- Soft end for the landing skids of a 26 kg spray drone. It also shuts the tube against mud.
- Fits on the end of a level aluminium tube, 20 mm outside, 1.5 wall, painted. The last 150 mm of tube is free.
- The four ends carry the whole machine; nothing else may touch flat ground. The lowest things between them are the leg clamps round the tube, 25 across.
- A landing at 3 g puts 191 N on each.
- The machine slides a little as it lands, on stubble, stone or a truck bed. The part must stay on, yet come off by hand when worn.
- Sun, rain, pesticide.
- 20,000 a year.

A pressed EPDM cap can do all of this in one piece, if the leg clamps stay clear of the ground in a hard landing, and EPDM stands weather and spray. The bore is 19.5, so the rubber is stretched 2.5% on the 20 mm tube. That grips over 57 mm of length without glue, and a worn foot can still be twisted off.

The outside is 30 across, which leaves about 5 mm of rubber under the tube and lifts the bare skid 5 mm off the ground. The leg clamps clear it by 2.5 mm, with the rubber unloaded. In a 3 g landing the free tube bends up by at least 0.6 mm, and the rubber gives as well, so it is still open whether the clamps stay clear. To find out, stand the landing gear on a flat plate and load it with 765 N, which is 191 N on each foot. If a clamp touches, the foot must be made thicker. Toward its mouth the foot tapers to 22, which leaves a lip of 1 mm on the tube. A mouth of 25 would leave a square step of 2.5 mm, and stubble could catch it and push the foot off. The lead-in of the bore is 20.4 across, so the lip's edge is 0.8 mm of rubber. With a lead-in of 21.2 it would be only 0.4 mm, which stubble can lift and tear. The closed end is 5 thick and rounded by 5, for sliding. Two shallow grooves run round the thick part.

It is pressed between two halves that part along its length, over a core pin for the bore.

CAD program (FreeCAD, mm):

```python
"""Foot. Along z from its mouth."""

import math

import FreeCAD as App
import Part
from FreeCAD import Vector

STRETCH = 0.025  # share by which rubber pieces are stretched on their seats
LEG_D = 20
FOOT_D, FOOT_MOUTH, FOOT_L, FOOT_END, FOOT_RINGS = 30, 22, 62, 5, (30, 46)  # a low mouth gives stubble little to catch
ROUND = 5

r, bore, side = FOOT_D / 2, LEG_D * (1 - STRETCH) / 2, []
for z in FOOT_RINGS:
    side += [(r, z - 0.8), (r - 0.6, z - 0.4), (r - 0.6, z + 0.4), (r, z + 0.8)]

points = [
    (r - ROUND, FOOT_L),
    (0, FOOT_L),
    (0, FOOT_L - FOOT_END),
    (bore, FOOT_L - FOOT_END),
    (bore, 1),
    (LEG_D / 2 + 0.2, 0),
    (FOOT_MOUTH / 2, 0),
    *side,
    (r, FOOT_L - ROUND),
]
points = [Vector(x, 0, z) for x, z in points]
outline = Part.makePolygon(points)
k = ROUND * math.sqrt(0.5)
corner = Part.Arc(points[-1], Vector(r - ROUND + k, 0, FOOT_L - ROUND + k), points[0]).toShape()
section = Part.Face(Part.Wire(outline.Edges + [corner]))
foot = section.revolve(Vector(0, 0, 0), Vector(0, 0, 1), 360)

result = foot
Part.show(result)
```
